A screw ram in a robot's waist works only if its rod can't turn. This part stops the rod turning, and also ends its stroke. Distances are from the ram's axis.

- Rod: stainless steel, 12.4 mm radius, with a round-ended keyway 5 mm wide and 98 mm long. Its floor is at 10.5 mm.
- Barrel: 25 mm outside radius, with a reamed 10 mm cross hole. An M4 set screw parallel to the axis presses on whatever sits in that hole, at 20 mm.
- Wanted stroke, stop to stop: 89 mm.
- Screw torque: 0.75 N m at the driver's limit.
- Stop force: 630 N along the rod.
- Runs dry, indoors. 300 a year.

A 98 mm keyway and an 89 mm stroke leave 9 mm for the tongue. Its ends are round like the keyway's, but 0.05 mm smaller in radius, so at a stop it bears near the middle of the curve and not on two corners.

The tongue is 4.9 mm wide, for 0.1 mm of play, and ends 0.15 mm above the keyway's floor. Its 39 mm² root carries 630 N at 16 MPa in shear. Turning the rod loads its flank with about 66 N.

Behind it a 9.98 mm plug fits the reamed hole, and the set screw clamps that plug. A 13 mm flange, 2 mm thick, lands on the barrel and sets the depth.

Phosphor bronze slides dry on stainless steel without seizing. The plug and flange are turned; the tongue is milled from soft jaws.

CAD program (build123d, mm):

```python
"""Ram key. A bronze plug whose round-ended tongue slides in the rod's keyway and fills its ends; z runs outward from the ram's axis."""

from math import cos, radians, sin, tan
from build123d import *

BARREL_D = 50
ROD_D = 25
KEY_D = 10
KEY_TONGUE = 9
KEYWAY_W = 5
KEYWAY_DEEP = 2


def flat(z):
    """Sketch plane with the coordinates (x, y)."""
    return Plane.XY.offset(z)


def outline(corners):
    """The face inside a list of corners. Radii that would run into each other shrink to fit."""
    spots, count = [Vector(c[0], c[1]) for c in corners], len(corners)
    legs = [(spots[k - 1] - spots[k], spots[(k + 1) % count] - spots[k]) for k in range(count)]
    halves = [radians(a.get_angle(b)) / 2 for a, b in legs]
    cuts = [c[2] / tan(half) if len(c) > 2 else 0 for c, half in zip(corners, halves)]
    runs = []
    for k, (at, (a, b), half, cut) in enumerate(zip(spots, legs, halves, cuts)):
        if cut:
            cut *= min(1, 0.98 * a.length / (cut + cuts[k - 1]), 0.98 * b.length / (cut + cuts[(k + 1) % count]))
            a, b = a.normalized(), b.normalized()
        runs.append([at + a * cut, at + (a + b).normalized() * cut * (1 - sin(half)) / cos(half), at + b * cut] if cut else [at])
    edges = []
    for run, following in zip(runs, runs[1:] + runs[:1]):
        edges += [Edge.make_three_point_arc(*run)] if len(run) > 1 else []
        edges.append(Edge.make_line(run[-1], following[0]))
    face = Face(Wire(edges))
    return face if face.normal_at().Z > 0 else -face


def turned(profile, at=Location(), mode=Mode.ADD):
    """Revolves a profile of (radius, z) corners."""
    add(at * Solid.revolve(Plane.XZ * outline(profile), 360, Axis.Z), mode=mode)


r, tip, root, rim = KEY_D / 2 - 0.01, ROD_D / 2 - KEYWAY_DEEP + 0.15, ROD_D / 2 + 0.2, BARREL_D / 2
with BuildPart() as p:
    turned([(0, root), (r, root), (r, rim), (6.5, rim), (6.5, rim + 2), (0, rim + 2)])
    with BuildSketch(flat(tip)):
        SlotOverall(KEY_TONGUE, KEYWAY_W - 0.1)
    extrude(amount=root - tip)

result = p.part
```
